A mains circuit board sits over an earthed steel plate, and we want a barrier on the plate in case a wire end or solder splash gets between them. The board is 126 × 96 mm, and its underside is 8.5 mm above the plate. Solder pins stand 1.9 mm below it and two screw heads 2.4 mm.

From the board's middle, four metal spacers 5.4 mm across rise from the plate at x ±57, y ±42. A steel cover stands round the board, with inner faces at x ±70 and y -60.5 and 59.5. During a surge the board can reach about 2 kV to earth. The room is dry and reaches 40 °C. We need 3,000 a year.

The barrier carries no load and only has to insulate and stay flat, so it is 0.5 mm self-adhesive polyester film, cut with a steel-rule die. That thickness withstands far more than 2 kV, and still leaves 6.1 mm of air under the solder pins and 5.6 mm under the screw heads. The adhesive back keeps it on the plate; loose, it could slide up the spacers and let a strand in under its edge, onto the bare plate.

At 134 × 106 mm it extends past the board by 4 mm at the sides and 5 mm above and below, so a loose strand at the board's edge still lands on film. It stops 3 mm short of the cover's side walls and cannot be trapped under them.

The four holes are 5.8 mm, which gives 0.2 mm all round the spacers: easy to drop on, with little bare plate showing. The corners have a 3 mm radius.

The model, in build123d:

```python
"""Insulating sheet."""

from build123d import *

SEAM = 0.2
PLATE_R = 3
BOARD_HOLES = [(x, y) for x in (-57, 57) for y in (-42, 42)]
SPACER_D = 5.4
INSULATOR, INSULATOR_T = (134, 106), 0.5


def film(size, t, r=1):
    with BuildPart() as part:
        with BuildSketch():
            RectangleRounded(*size, r)
        extrude(amount=t)
    return part.part


with BuildPart() as sheet:
    add(film(INSULATOR, INSULATOR_T, PLATE_R))
    with Locations(BOARD_HOLES):
        Hole(SPACER_D / 2 + SEAM)

result = sheet.part
```
